Three rectangular coils stand side by side on a transformer's core, and in a short circuit their flat sides, 190 mm from front to rear, are pushed outward with 0.57 MPa; this part braces one coil against the next. The gap between coils is nominally 10 mm but varies with the winding, and the coils are 400 mm high, with conductor over the middle 380 mm. Bracing is wanted in line with the 8 mm wide sticks inside the coils, which stand at the core's middle plane and 50 mm to its front and rear. The part goes in from above before the upper yoke is laid, and must end up between yokes 430 mm apart; it touches the taped outside of 480 V windings that may average 155 °C, is varnished in with them, and is needed 3,600 times a year.

An outer brace backs the most coil, 190 / 2 - 25 = 70 mm. It is 20 mm wide itself, so the pressure on it is 0.57 × 70 / 20 = 2.0 MPa, which is little for glass-polyester laminate. The laminate also insulates, and a 220 °C grade suits the heat. The 20 mm width covers the 8 mm stick behind it with 6 mm to spare on each side, so the force still runs straight through if the two are slightly out of line.

The part is a plain strip sawn from 10 mm stock. As wound coils vary, a thickness is picked to suit each gap and driven in.

One end is bevelled at 30°, to enter the gap. A plain bevel would run out to a sharp edge in the flat face, which slides down one coil and could catch and cut its tape. That edge is therefore rounded to a radius of 1 mm, which takes 2.7 mm off the tip and nothing off the full thickness, and leaves a nose 14.6 mm long. The strip is 423.3 mm long, 2 mm short of the upper yoke and 4.7 mm short of the lower one, and stands 13 mm out of the coils at the upper end and 10.3 mm at the lower. The bevel therefore reaches only 4.3 mm into the gap, and the full thickness backs the whole 380 mm of conductor.

The part in OpenSCAD (millimetres):

```openscad
// Phase wedge. Between two coils, in line with their side sticks, so that the flat sides brace each other.
// Drawn lying on its flat side, with its length along y; the bevelled end, at -y, points down in the transformer.

$fn = 96;

LEG_W = 95;
WINDOW_W = 127;
LEG_PITCH = LEG_W + WINDOW_W;
TUBE_H = 426;
TUBE_PLAY = 1.5;
TUBE_T = 2;
BARRIER_T = 2;
LV_PACKS = [10.5, 10.5];  // the build inside and outside each winding's own duct
HV_PACKS = [7, 14];
DUCT = 10;
WRAP_T = 1;  // resin-bonded glass tape, round each coil and on the LV leads
WEDGE_W = 20;
WEDGE_NOSE_ANGLE = 30;
WEDGE_NOSE_R = 1;  // a sharp tip would cut the coil's tape

// Half widths, build by build. In the core's windows the turns lie close.
TUBE_IN = LEG_W / 2 + TUBE_PLAY;
TUBE_OUT = TUBE_IN + TUBE_T;
LV_DUCT = TUBE_OUT + LV_PACKS[0];
LV_OUT = LV_DUCT + LV_PACKS[1];
BARRIER_IN = LV_OUT + DUCT;
HV_IN = BARRIER_IN + BARRIER_T;
HV_DUCT = HV_IN + HV_PACKS[0];
HV_OUT = HV_DUCT + HV_PACKS[1];
COIL_OUT = HV_OUT + WRAP_T;
PHASE_GAP = LEG_PITCH - 2 * COIL_OUT;
width = WEDGE_W;
thickness = PHASE_GAP;

half = TUBE_H / 2;
nose = thickness / tan(WEDGE_NOSE_ANGLE);  // before its tip is rounded

module wedge() {
    rotate([90, 0, 90])
        linear_extrude(height = width, center = true)
            hull() {
                translate([WEDGE_NOSE_R / tan(WEDGE_NOSE_ANGLE / 2) - half, WEDGE_NOSE_R])
                    circle(WEDGE_NOSE_R);
                polygon([[half, 0], [half, thickness], [nose - half, thickness]]);
            }
}

wedge();
```
